Driven belt pulley for the forearm's roll joint of a robot. It has a second job: it holds the bearing that steadies a cable guard tube running through its middle.

- Reducer's input shaft: 34 mm outside, 21 mm bore, four M3 threads on a 27.5 mm circle. Its end face is the datum.
- Belt: HTD 3M, 6 mm wide, middle at 20.5 mm; 40 teeth; the driving pulley is flanged.
- Tube: 18 mm outside, its far end ground to 17 mm for the bearing. Its bearing, 17 x 23 x 4 mm, enters from the far end together with the tube, before the pulley's screws.
- The pulley passes a 37 mm hole; screw heads round it stand up to 13.5 mm, from 19.5 mm off the axis.
- 2,800 rpm, 2 N m peak.
- Dry, enclosed; 1,000 a year.

The tube stands nearly still while the pulley spins round it, so the pulley is built from the inside out. An 18 mm tube needs a 19 mm bore. At the far end this opens to a 23.03 mm seat, 4 mm deep, in which the bearing lies flush, bonded.

The four M3 screws go in after the bearing. On their 27.5 mm circle the heads lap its outer ring by 0.5 mm and keep it in place. The price is a wall of only 0.5 mm between screw holes and bearing seat, which only has to steady a light tube.

Outside, a 33 mm hub passes the 37 mm hole, and the teeth begin at 16.75 mm, clear of the screw heads. Forty 3M teeth give 37.4 mm over the tips, on a 7.5 mm face for the 6 mm belt. A 2 mm pilot centres all of it in the shaft's bore.

It is turned from 6061-T6 to keep inertia low, and grooved on the mill.

The model, in build123d:

```python
"""Input pulley 20."""

import math
from typing import NamedTuple
from build123d import *

LEAD = 0.5  # lead-in of bores and pilots
CLEAR = {3: 3.4, 4: 4.5, 5: 5.5}


class Reducer(NamedTuple):
    """Strain wave unit. The outer ring's flange seats on z = 0; the inner ring's face lies at z = face."""
    name: str
    ratio: int
    od: float
    flange: float
    pcd: float
    m: int
    body: float
    depth: float
    tail: float
    face: float
    ring: float
    ring_pcd: float
    ring_n: int
    ring_m: int
    shaft: float
    bore: float
    shaft_pcd: float
    shaft_n: int
    shaft_m: int
    grams: tuple

    @property
    def dowel(self):
        return max(self.ring_m, 4)


class Form(NamedTuple):
    """An HTD profile: the belt's round tooth, and the pulley's flared groove with its rounded tips."""
    land: float  # inside the pitch line
    back: float  # outside it
    tooth_r: float
    tooth_h: float
    groove_r: float
    groove_h: float
    tip_r: float
    flare: float


class Belt(NamedTuple):
    """HTD belt drive."""
    pitch: int
    width: int
    teeth: int
    driven: int
    driver: int

    def radius(self, teeth):
        return teeth * self.pitch / (2 * math.pi)

    @property
    def span(self):
        big, small = self.radius(self.driven), self.radius(self.driver)
        free = self.pitch * self.teeth - math.pi * (big + small)
        return (free + math.sqrt(free ** 2 - 8 * (big - small) ** 2)) / 4


R32 = Reducer("strain wave reducer, hollow hat unit 32, high torque, 80 to 1, 217 N m mean, peak 395 N m, 4800 rpm", 80, 147, 11, 132, 5, 115, 32.5, 7, 25, 97, 72, 12, 5, 54, 36, 45, 6, 4, (3060, 900, 400))
R25 = Reducer("strain wave reducer, hollow hat unit 25, high torque, 80 to 1, 82 N m, peak 178 N m", 80, 115, 9, 102, 4, 90, 27.5, 6, 21, 76, 57, 12, 4, 42, 29, 35.5, 6, 3, (1428, 420, 200))
R20 = Reducer("strain wave reducer, hollow hat unit 20, high torque, 50 to 1, 33 N m, peak 73 N m", 50, 95, 8, 84, 3, 74, 25.5, 6, 19, 62, 46, 8, 4, 34, 21, 27.5, 4, 3, (938, 276, 120))
BELTS = {"J1": Belt(5, 15, 86, 40, 32), "J2": Belt(5, 15, 100, 40, 32), "J3": Belt(5, 9, 113, 30, 24),
         "J4": Belt(3, 6, 52, 40, 20), "J5": Belt(3, 6, 138, 32, 32), "J6": Belt(3, 6, 82, 20, 20)}
HTD = {3: Form(0.38, 0.8, 0.87, 1.17, 0.91, 1.28, 0.3, 8), 5: Form(0.57, 1.1, 1.52, 2.06, 1.62, 2.16, 0.48, 6)}  # ISO 13050 H3M and H5M
PILOT = 2  # depth of a locating pilot
TUBE_BEARING = (17, 23, 4)
INPUT_PULLEYS = {"J2": (R32, 28, 15.7, 33, 6.5), "J3": (R25, 20.5, 11, 25, 0), "J4": (R20, 20.5, 7.5, 19, 0)}  # reducer, belt's middle, face, bore, recess
BOND = 0.03
FIT = 0.03  # a pilot is this much under its H7 bore
X = Vector(1, 0, 0)
Z = Vector(0, 0, 1)


def polar(radius, degrees):
    return radius * math.cos(math.radians(degrees)), radius * math.sin(math.radians(degrees))


def circle_of(place, pcd, count, start=0):
    return [place * Pos(*polar(pcd / 2, start + 360 * k / count)) for k in range(count)]


def rounded(points):
    """A closed outline through corners (x, y) or (x, y, radius)."""
    ends, edges = [], []
    for before, here, after in zip(points[-1:] + points[:-1], points, points[1:] + points[:1]):
        p, radius = Vector(*here[:2]), here[2] if len(here) > 2 else 0
        u, v = ((Vector(*q[:2]) - p).normalized() for q in (before, after))
        half = math.radians(u.get_angle(v)) / 2
        run = radius / math.tan(half)
        ends.append((p + u * run, p + (u + v).normalized() * (radius / math.sin(half) - radius) if radius else None, p + v * run))
    for (a, middle, b), (c, _, _) in zip(ends, ends[1:] + ends[:1]):
        edges += [Edge.make_three_point_arc(a, middle, b)] if middle is not None else []
        edges.append(Edge.make_line(b, c))
    return Wire(edges)


def turned(points, place=Location()):
    """A body of revolution about z through corners (radius, z) or (radius, z, blend)."""
    return place * Solid.revolve(Plane.XZ * Face(rounded(points)), 360, Axis.Z)


class Holes(NamedTuple):
    """Drilled holes, or reamed ones with a lead-in."""
    name: str
    places: list
    d: float
    depth: float
    reamed: bool = False

    def solids(self):
        r = self.d / 2
        mouth = [(r, -LEAD), (r + LEAD, 0)] if self.reamed else [(r, 0)]
        hole = turned([(0, 0), (0, -self.depth - 0.18 * self.d), (r, -self.depth), *mouth])
        return [place * hole for place in self.places]


class Grooves(NamedTuple):
    """The HTD grooves of a pulley, down from place."""
    name: str
    place: Location
    belt: Belt
    teeth: int
    depth: float

    @property
    def tip(self):
        return self.belt.radius(self.teeth) - HTD[self.belt.pitch].land

    def profile(self, off=0):
        """One groove about x, anticlockwise from tip to tip, or the line that runs off away from it."""
        form = HTD[self.belt.pitch]
        root = Vector(self.tip - form.groove_h + form.groove_r, 0)
        along, into = Vector(*polar(1, form.flare)), Vector(*polar(1, form.flare + 90))
        foot = root + into * (form.groove_r + form.tip_r)
        nose = foot + along * (math.sqrt((self.tip - form.tip_r) ** 2 - foot.dot(into) ** 2) - foot.dot(along))
        left = [root + into * (form.groove_r - off)] + [nose + way.normalized() * (form.tip_r + off) for way in (-into, nose.normalized() - into, nose)]
        right = [Vector(p.X, -p.Y) for p in left]
        return [Edge.make_three_point_arc(*right[:0:-1]), Edge.make_line(right[1], right[0]), Edge.make_three_point_arc(right[0], root - X * (form.groove_r - off), left[0]),
                Edge.make_line(*left[:2]), Edge.make_three_point_arc(*left[1:])]

    def solids(self):
        edges = self.profile()
        start, end = edges[0] @ 0, edges[-1] @ 1
        groove = Solid.extrude(Face(Wire([*edges, *Wire.make_polygon([end, end + X, start + X, start], close=False).edges()])), Z * -self.depth)
        return [self.place * Rot(0, 0, 360 * k / self.teeth) * groove for k in range(self.teeth)]


def machined(blank, features):
    with BuildPart() as piece:
        add(blank)
        for feature in features:
            add(feature.solids(), mode=Mode.SUBTRACT)
    return piece.part


def turned_piece(outside, bore, features=()):
    with BuildPart() as piece:
        with BuildSketch(Plane.XZ):
            Polygon(*outside, *(bore or [(0, outside[0][1]), (0, outside[-1][1])])[::-1], align=None)
        revolve(axis=Axis.Z)
    return machined(piece.part, features)


def pilot(d, length, lead=LEAD):
    """A pilot under z = 0 for an H7 bore of diameter d."""
    r = (d - FIT) / 2
    return [(r - lead, -length), (r, lead - length), (r, 0)]


def input_pulley_sizes(axis):
    """Heights of the teeth's two ends and of the screws' seat."""
    _, middle, face, _, recess = INPUT_PULLEYS[axis]
    return middle - face / 2, middle + face / 2, middle + face / 2 - recess


def input_pulley_grooves(axis):
    low, top, _ = input_pulley_sizes(axis)
    return Grooves("HTD grooves", Pos(0, 0, top), BELTS[axis], BELTS[axis].driven, top - low)


def input_pulley_profile(axis):
    unit, _, _, bore, recess = INPUT_PULLEYS[axis]
    low, top, seat = input_pulley_sizes(axis)
    r, tip = unit.shaft / 2 - 0.5, input_pulley_grooves(axis).tip
    well = [(bore / 2, seat), (unit.shaft / 2, seat), (unit.shaft / 2, top)] if recess else [(bore / 2, top - LEAD), (bore / 2 + LEAD, top)]
    if axis == "J4":  # it holds the guard tube's bearing
        ring, floor = (TUBE_BEARING[1] + BOND) / 2, top - TUBE_BEARING[2]
        well = [(bore / 2, floor - 1), (ring - 0.8, floor), (ring, floor), (ring, top - 0.3), (ring + 0.2, top)]
    return [*pilot(unit.bore, PILOT, 0.3), (r, 0), (r, low), (tip, low), (tip, top)], [(bore / 2, -PILOT), *well]


def input_pulley_screws(axis, place=Location()):
    unit = INPUT_PULLEYS[axis][0]
    return circle_of(place * Pos(0, 0, input_pulley_sizes(axis)[2]), unit.shaft_pcd, unit.shaft_n)


def input_pulley_cuts(axis):
    return [input_pulley_grooves(axis), Holes("screws", input_pulley_screws(axis), CLEAR[INPUT_PULLEYS[axis][0].shaft_m], input_pulley_sizes(axis)[2] + 0.3)]


axis = "J4"

result = turned_piece(*input_pulley_profile(axis), input_pulley_cuts(axis))
```
